Store chains want their robot to look like a member of staff, so the front of its white plastic tower should wear a shop apron in the chain's colour. Heights are from the floor and positions from the tower's middle. The tower is 270 mm wide, its front is 155 mm ahead, its upright edges have a 40 mm radius and its top is at 1,800 mm. On one flank, camera windows begin 60 mm ahead of the middle and must stay free. A visor 190 mm wide sticks out at the front from 1,716 to 1,783 mm. The surface is wiped daily, and the livery must be changeable in the store. We dress 100 robots a year.

Paint could not be changed in a store, and cloth could slip over a camera window. I use self-adhesive PET film, 0.3 mm thick, contour cut and laid round the corners. At a 40 mm radius its outer face stretches by only 0.15 / 40 = 0.4%, so it lies flat.

The apron starts 770 mm up and wraps round both edges to 65 mm ahead of the middle, which leaves 5 mm to the camera windows. From 1,120 mm upward its sides draw in round the corners, as on a real apron, and are about two thirds of the way round at 1,570 mm.

The bib ends at 1,635 mm, below the visor. Two straps 4.5 mm wide run on past the visor's sides to the top. Being one piece, it needs no lining up of separate strips.

CAD program (CadQuery, mm):

```python
"""Apron."""

import cadquery as cq

SIDES = (1, -1)
HEIGHT = 1800
TOWER_W = 270
TOWER_L = 310
TOWER_R = 40
APRON_T, APRON_Z, APRON_SIDE, APRON_EDGE, APRON_SHOULDER, APRON_TOP, APRON_STRAP = 0.3, 770, -65, ((1120, 0), (1340, 42), (1570, 76)), 113.2, 1635, 5
VISOR_W = 190


def tower_front(t, height):
    """The tower's front as a block with rounded corners, grown by t, back to the apron's side edges."""
    front = -TOWER_L / 2 - t
    return (
        cq.Workplane("XY")
        .center(0, (front + APRON_SIDE) / 2)
        .rect(TOWER_W + 2 * t, APRON_SIDE - front)
        .extrude(height)
        .edges("|Z and <Y")
        .fillet(TOWER_R + t)
    )


def make_apron():
    """The store's livery: self-adhesive film, cut like a shop apron with two straps.

    The origin is in the tower's middle, level with the apron's lower edge, 770 above the floor; the front is -Y."""
    x, y, top = (TOWER_W + APRON_T) / 2, -(TOWER_L + APRON_T) / 2, HEIGHT - APRON_Z
    edge = [(z - APRON_Z, drawn) for z, drawn in APRON_EDGE]
    foot = edge[0][0]
    shoulder, drawn = edge[-1]
    strap = VISOR_W / 2 + APRON_STRAP
    apron = tower_front(APRON_T, top).cut(tower_front(0, top))
    for s in SIDES:  # the edge draws in round each corner, then to the strap
        corner = cq.Plane(origin=(s * (x + APRON_T / 2), APRON_SIDE, 0), xDir=(1, s, 0), normal=(s, -1, 0))
        apron = apron.cut(
            cq.Workplane(corner)
            .polyline([(-s * d, z) for z, d in edge] + [(-s * drawn, top), (s * 20, top), (s * 20, foot)])
            .close()
            .extrude(TOWER_R + 20, both=True)
        )
        apron = apron.cut(
            cq.Workplane("XZ")
            .polyline([(s * APRON_SHOULDER, shoulder), (s * strap, APRON_TOP - APRON_Z), (s * strap, top), (s * x, top), (s * x, shoulder)])
            .close()
            .extrude(TOWER_L)
        )
    return apron.cut(
        cq.Workplane("XY", origin=(0, y, APRON_TOP - APRON_Z))
        .box(VISOR_W + 1, TOWER_R, top, centered=(True, True, False))
    )


result = make_apron()
```
